- Datum: motor axis at x = y = 0, underside of the closed arm z = 0; body toward −x, nose toward +y.
- Job: holds one rear motor of a small folding drone and folds 120° toward the nose.
- Motor: 14 mm base at z 8, three M1.6 screws on a 5 mm radius, 18 mm rotor from z 11 up.
- Hinge: passes x −77.8, y 6.8, z 3.3 and leans 6° toward the aircraft's nose (29.5° off +y toward −x), so the motor dips. Two facing conical sockets, 6.4 mm at the mouth, 2.4 deep and 6.6° a side, stand 7.1 mm apart, the lower one's mouth at that point.
- Open stop: a pillar's flat at x −71.6, y −2.4, up to z 10.4.
- Folded stop: the front edge of a slot in the body's upper shell meets the root's nose side near x −70, y 7, z 10 on the arm. The slot's top is square to the hinge, 7.2 mm up it from the point given.
- A spring nose of 2 mm radius, its free tip 3.7 mm from the hinge axis, presses from the body side, 29.5° off −x toward −y when open, with 12 to 24 N; it must hold both ends.
- A shelf of the body lies below the root, top at z 2.0.
- Three 1.1 mm leads leave up the hinge.
- A cover closes the underside at z 1.2, with 1.7 mm tapping screws at x −16 and −46.
- Load: 2 N lift, 0.014 N m motor torque.
- 100,000 a year, outdoors.

The load is light: 2 N at 78 mm is 156 N mm. The leaning hinge is the harder question. I want one ABS moulding from a mould that opens straight up and down, but a cylinder leaning 6° would lock in it. The conical sockets allow pins of 6.6° a side, and I give the eye the same cone, which leaves 0.6° of draft on the worst flank. The eye is widest at its top, where the mould can part.

The pins are 6.2 mm at the root and 2.3 long, with a bore for the leads that narrows from 2.9 to 2.7 mm. Two notches in the eye lie 4.3° past the stops, so the spring presses the arm home at both ends.

Toward the body the underside rises to z 3.8. That leaves 1.8 mm over the shelf, room for the arm to dip as it folds. The beam is 9.6 mm wide, with a chamfered ridge up to z 13.5 that adds depth where the span is free. A cored hole keeps the cranked root from being one thick lump.

The part in build123d (millimetres):

```python
"""Rear right arm. It is drawn as the left one, with the nose toward -y, and mirrored at the end.
REAR_MOTOR and REAR_HINGE are places in the aircraft: x to its left, y to its tail, z up."""

import functools
import math
from build123d import *

WALL = 1.2
DRAFT = 1.0  # degrees
FINE_DRAFT, PIN_DRAFT = 0.6, 0.55  # ribs and bosses; core pins
LEAD_IN = 0.3  # chamfer at the tip of a hinge pin
PILOT = 1.35
BOSS = 3.8
REAR_MOTOR, REAR_HEADING = (88, 69, 16), 29.5
ARM_W, ARM_H, CUP_R = 9.6, 10.7, 9.6
MOTOR_Z = 8  # the motor's seat
REAR_WAY = [(-5, 0, 6.8), (-49, 0, 6.8), (-55, 0, 2.8), (-63, 0, 2.8), (-70, -3.5, 2.8)]
REAR_FOOT = -62
REAR_ROOT = [(-66.5, -ARM_W / 2), (-74.6, -10), (-78, -7), (-79.3, -3.4), (-78, -0.7), (-72.8, -0.7), (-71.6, 0.5), (-71.6, ARM_W / 2)]
REAR_BELLY = [(-120, 3.8), (-56.5, 3.8), (-52.5, 0), (40, 0)]  # (x, z) of the rear arm's underside
REAR_JOINT = [(x + 0.5, z + WALL) for x, z in REAR_BELLY]  # between the arm and its cover
RIDGE_FROM, RIDGE_W, RIDGE_H = -58, 4.8, 13.5
REAR_COVER_SCREWS = (-16, -46)
COVER_SEAT = (1.5, 2.7)  # z of the faces under a cover screw's head and against the boss
REAR_HINGE, REAR_FOLD = (23.6, 24.8, 19.3), 120
REAR_LEAN, REAR_TAPER = 6, 6.6  # the rear motor dips under the front arm as it folds; cones, so that they leave the mould
REAR_EYE_R, REAR_EYE_H, REAR_PIN = 4.2, 6.9, (6.2, 2.3, REAR_TAPER)
LEAD_BORE = 2.9
BELL_MOUTH = 0.25
LEAF_LIFT = 0.4
NOTCH_DEPTH, NOTCH_R, NOTCH_LIP = 0.6, 2, 1
NOTCH_LEAD = 4.3  # degrees past the stop, so that the leaf presses the arm on it with 0.03 N m, twice a motor's peak
MOTOR_HOLES_R = 5
MOTOR_THREAD = 1.6


def lean(height, degrees):
    return abs(height) * math.tan(math.radians(degrees))


def rect(x0, x1, y0, y1):
    return [(x0, y0), (x1, y0), (x1, y1), (x0, y1)]


def around(x, y, width, length):
    return rect(x - width / 2, x + width / 2, y - length / 2, y + length / 2)


def inset(points, by):
    """An outline with all its edges moved inward."""
    turn = math.copysign(1, sum(a[0] * b[1] - a[1] * b[0] for a, b in zip(points, points[1:] + points[:1])))
    moved = []
    for before, here, after in zip(points[-1:] + points[:-1], points, points[1:] + points[:1]):
        m, n = ((Vector(b) - Vector(a)).normalized().cross(Vector(0, 0, -turn)) for a, b in ((before, here), (here, after)))
        corner = Vector(here) + (m + n) * (by / (1 + m.dot(n)))
        moved.append((corner.X, corner.Y))
    return moved


def stack(layers, plane=Plane.XY):
    """A solid through outlines (height over the plane, points, corner radius), straight from one to the next."""
    with BuildPart() as solid:
        for height, points, corner in layers:
            with BuildSketch(plane.offset(height)) as layer:
                with BuildLine():
                    Polyline(*points, close=True)
                make_face()
                if corner:
                    fillet(layer.vertices(), corner)
        loft(ruled=True)
    return solid.part


def prism(points, start, end, draft=0, corner=0, plane=Plane.XY):
    """The outline at start, drawn to end; a positive draft narrows it on the way."""
    if not draft:
        with BuildPart() as solid:
            with BuildSketch(plane.offset(start)) as outline:
                with BuildLine():
                    Polyline(*points, close=True)
                make_face()
                if corner:
                    fillet(outline.vertices(), corner)
            extrude(amount=end - start, dir=plane.z_dir)
        return solid.part
    by = lean(end - start, draft)
    return stack([(start, points, corner), (end, inset(points, by), corner and max(corner - by, 0.2))], plane)


def peg(at, start, end, d, draft=0, plane=Plane.XY):
    """A round boss or hole of diameter d at start; a positive draft narrows it toward end."""
    base = Plane(plane.from_local_coords((*at, start)), plane.x_dir, plane.z_dir * math.copysign(1, end - start))
    if not draft:
        return Solid.make_cylinder(d / 2, abs(end - start), base)
    return Solid.make_cone(d / 2, d / 2 - lean(end - start, draft), abs(end - start), base)


def stack_of_cones(layers):
    """A round solid through layers (z, diameter)."""
    with BuildPart() as solid:
        with BuildSketch(Plane.XZ):
            Polygon((0, layers[0][0]), *[(d / 2, z) for z, d in layers], (0, layers[-1][0]), align=None)
        revolve(axis=Axis.Z)
    return solid.part


def under(line, rise=0, plane=Plane.YZ):
    """All that lies below a line in the side view."""
    return prism([(line[0][0], -60), (line[-1][0], -60), *[(a, z + rise) for a, z in reversed(line)]], -70, 70, plane=plane)


FORWARD = Plane((0, 0, 0), (1, 0, 0), (0, -1, 0))  # sketches in x and z, heights toward the nose
REAR_ARM = Pos(*REAR_MOTOR) * Rot(0, 0, REAR_HEADING)
REAR_PIVOT = Pos(*REAR_HINGE) * Rot(REAR_LEAN, 0, 0)
REAR_EYE = Plane(REAR_ARM.inverse() * REAR_PIVOT)


def plan(place, x, y, z=0):
    return tuple(Plane(place).from_local_coords((x, y, z)))[:2]


REAR_BORE = plan(REAR_EYE.location, 0, 0, REAR_EYE_H / 2)


def hinge_pin(d, length, taper):
    tip = d - 2 * lean(length - LEAD_IN, taper)
    return stack_of_cones([(0, d), (length - LEAD_IN, tip), (length, tip - 2 * LEAD_IN)])


def motor_holes():
    return [(MOTOR_HOLES_R * math.cos(math.radians(a)), MOTOR_HOLES_R * math.sin(math.radians(a))) for a in (0, 120, 240)]


def beam(root, start, end, draft):
    """Plan of an arm with its motor cup."""
    return prism([(0, ARM_W / 2), *reversed(root), (0, -ARM_W / 2)], start, end, draft) + peg((0, 0), start, end, 2 * CUP_R, draft)


def channel(way, bore):
    """Outline of the room in an arm, which narrows to a channel and ends in the hinge's bore."""
    way = [*way, (*bore, way[-1][2] - 0.1)]
    places = [Vector(x, y) for x, y, width in way]
    normals = [(b - a).normalized().cross(Vector(0, 0, 1)) for a, b in zip(places, places[1:])]
    mitres = [(m + n) * (width / 2 / (1 + m.dot(n))) for m, n, (x, y, width) in zip(normals[:1] + normals, normals + normals[-1:], way)]
    return [tuple(p + out)[:2] for p, out in zip(places, mitres)] + [tuple(p - out)[:2] for p, out in zip(places[::-1], mitres[::-1])]


def inboard(x):
    """All that lies between a place on an arm and the body."""
    return prism(rect(-95, x, -20, 20), -9, 20)


def fit_out(shell, room, screws, top):
    """Hollows an arm and gives it the motor's seat and the cover's bosses."""
    with BuildPart() as arm:
        add(shell)
        add(room - peg((0, 0), MOTOR_Z - WALL, 20, 2 * CUP_R - 0.2, -DRAFT), mode=Mode.SUBTRACT)
        add(peg((0, 0), MOTOR_Z, 20, 2 * (CUP_R - WALL - 0.1), -DRAFT), mode=Mode.SUBTRACT)
        for x in screws:
            add(peg((x, 0), COVER_SEAT[1], 20, BOSS - 0.3, -FINE_DRAFT) & shell)
            add(peg((x, 0), COVER_SEAT[1] - 0.1, top - WALL, PILOT + 0.04, PIN_DRAFT), mode=Mode.SUBTRACT)
        for at in motor_holes():
            add(peg(at, 0, MOTOR_Z + 1, MOTOR_THREAD + 0.2), mode=Mode.SUBTRACT)
        add(peg((0, 0), 0, MOTOR_Z + 1, 4), mode=Mode.SUBTRACT)
        add(prism(rect(-8, -5, -2, 2), MOTOR_Z - WALL - 1, MOTOR_Z + 1, corner=0.5), mode=Mode.SUBTRACT)  # way for the leads
    return arm.part


def hinge_eye(layers, pin, fold):
    """An eye through layers (z, radius), with its pins and the detent's two notches, whose lips are rounded."""
    past = math.copysign(NOTCH_LEAD, fold)
    with BuildPart() as eye:
        for z, radius in layers:
            with BuildSketch(Plane.XY.offset(z)) as rim:
                Circle(radius)
                for heading in (180 + past, 180 - fold - past):
                    with PolarLocations(radius + NOTCH_R - NOTCH_DEPTH, 1, heading):
                        Circle(NOTCH_R, mode=Mode.SUBTRACT)
                fillet([v for v in rim.vertices() if v.X < radius - 0.01], NOTCH_LIP)
        loft(ruled=True)
        add([Rot(180, 0, 0) * hinge_pin(*pin), Pos(0, 0, layers[-1][0]) * hinge_pin(*pin)])
    return eye.part


def leaf_ramp(eye, top, radius):
    """A ramp at the top of the open notch, which bends the leaf as it is pushed down."""
    return peg((LEAF_LIFT - radius - NOTCH_R, 0), top - 1.2, top + 0.01, 2 * NOTCH_R - 0.1, -27, eye)


def lead_bore(at, low, top):
    """The bore through a hinge's pins."""
    neck = LEAD_BORE - 2 * lean(top - low, PIN_DRAFT)
    return Pos(*at) * stack_of_cones([(low - 1, LEAD_BORE), (top - BELL_MOUTH, neck), (top + 0.5, neck + 2 * BELL_MOUTH + 1)])


def ridge(depth=0.0):
    slope = (ARM_W - RIDGE_W) / 2 / (RIDGE_H - ARM_H)
    low, top, x = ARM_H - 1.3 * depth, RIDGE_H - depth, ARM_W / 2 - 1.1 * depth
    half = RIDGE_W / 2 - depth * (math.hypot(1, slope) - slope)
    return stack([(low, rect(RIDGE_FROM + depth, -5, -x, x), 0), (top, rect(RIDGE_FROM + depth + 0.8, -5, -half, half), 0)])


def rear_top(rise=0.0):
    """All that lies under the top of the rear eye, which is square to the leaning hinge."""
    return prism(around(0, 0, 260, 260), -40, REAR_EYE_H + rise, plane=REAR_EYE)


REAR_EYE_TOP_R = REAR_EYE_R + lean(REAR_EYE_H, REAR_TAPER)
REAR_PIN_ENDS = [REAR_EYE.from_local_coords((0, 0, z)).Z for z in (-REAR_PIN[1], REAR_EYE_H + REAR_PIN[1])]


@functools.cache
def make_rear_arm_left():
    with BuildPart() as shell:
        add(beam(REAR_ROOT, ARM_H, 0, DRAFT))
        add(rear_top(), mode=Mode.INTERSECT)
        add(ridge() - peg((0, 0), 0, 20, 2 * CUP_R + 0.1))
        add([under(REAR_JOINT, 0, FORWARD) - inboard(REAR_FOOT), under(REAR_BELLY, 0, FORWARD)], mode=Mode.SUBTRACT)
        add(REAR_EYE.location * hinge_eye([(0, REAR_EYE_R), (REAR_EYE_H, REAR_EYE_TOP_R)], REAR_PIN, -REAR_FOLD))
    with BuildPart() as room:
        add(prism(channel(REAR_WAY, REAR_BORE), 0, ARM_H - WALL, FINE_DRAFT) + peg((0, 0), ARM_H - WALL, 0, 2 * (CUP_R - WALL - 0.2), -0.8))
        add(rear_top(-WALL - 0.2), mode=Mode.INTERSECT)
        add((ridge(WALL + 0.1) & prism(channel(REAR_WAY, REAR_BORE), 0, RIDGE_H, FINE_DRAFT)) - peg((0, 0), 0, 20, 2 * (CUP_R + WALL), -DRAFT) - inboard(RIDGE_FROM + 3.5))
    with BuildPart() as arm:
        add(fit_out(shell.part, room.part, REAR_COVER_SCREWS, RIDGE_H))
        add(peg((REAR_ROOT[-1][0] + 3, 1.9), 3, ARM_H - 1.6, 2.6, DRAFT), mode=Mode.SUBTRACT)  # cores the crank
        add([lead_bore(REAR_BORE, *REAR_PIN_ENDS), leaf_ramp(REAR_EYE, REAR_EYE_H, REAR_EYE_TOP_R)], mode=Mode.SUBTRACT)
    return arm.part


part = make_rear_arm_left()

with BuildPart() as mirrored:
    add(part)
    mirror(about=Plane.XZ, mode=Mode.REPLACE)

result = mirrored.part
```
